A spring pushes a track's idler wheel forward through this part, which slides lengthwise inside a steel channel 32 mm wide. With the idler's axle as datum: the axle is a 4 mm dowel that must sit fast in this part; the idler is 26.4 mm long and 23.9 mm in radius; strips along both walls of the channel reach up to 5.4 mm below the axle. Behind, a 24 mm wide spring seat bears on the part 33 mm from the axle, and an M4 rod on the axle's level is held there by a nut 3.2 mm thick, ending 27 mm from the axle. The load reaches 410 N at peak torque. There is soil about. Build 100 a year.

The load comes in at the back and leaves at both ends of an axle, which asks for a U. I bend it from 2 mm S235 strip, laser-cut, and zinc plate it, since paint would rub off in the channel. It is 31.2 mm wide outside, 0.4 mm clear of each wall, and 27.2 mm inside, 0.4 mm clear of each end of the idler. The strip is 10 mm high, because the channel's side strips leave only 5.4 mm below the axle. The back is stressed most: its bends, 4 mm in radius outside, leave it flat over 23.2 mm, and the seat presses at the ends of that flat, 3 mm inside the arms' middles, so 205 x 3 = 615 N·mm bends a strip of 10 x 2 mm, which gives 92 MPa, or 168 beside the rod's hole, and S235 yields at 235. The axle holes are 3.98 mm for a press fit. The back has a 4.5 mm hole for the rod, and its inner face, 31 mm behind the axle, leaves room for the nut ahead of it.

The part in CadQuery (millimetres):

```python
"""Idler yoke."""

import cadquery as cq

SIDE_PLAY = 0.4
TIGHT = 0.02  # a dowel's hole is reamed so much under size
CLEAR = {2: 2.4, 3: 3.4, 4: 4.5}  # clearance holes
AXLE_D = 4
FRAME_W = 36
FRAME_T = 2
FRAME_IN = FRAME_W / 2 - FRAME_T
YOKE_W, YOKE_BACK, YOKE_H = 2 * (FRAME_IN - SIDE_PLAY), 33, 10

inside = (
    cq.Workplane("XY", origin=(-YOKE_BACK + FRAME_T, 0, 0))
    .box(YOKE_BACK + 6 - FRAME_T, YOKE_W - 2 * FRAME_T, YOKE_H, centered=(False, True, True))
    .edges("|Z and <X")
    .fillet(FRAME_T)
)
axle = cq.Workplane("XZ").circle((AXLE_D - TIGHT) / 2).extrude(YOKE_W, both=True)
screw = cq.Workplane("YZ", origin=(-YOKE_BACK, 0, 0)).circle(CLEAR[4] / 2).extrude(FRAME_T)

yoke = (
    cq.Workplane("XY", origin=(-YOKE_BACK, 0, 0))
    .box(YOKE_BACK + 6, YOKE_W, YOKE_H, centered=(False, True, True))
    .edges("|Z and <X")
    .fillet(2 * FRAME_T)
    .cut(inside)
    .cut(axle)
    .cut(screw)
)

result = yoke
```
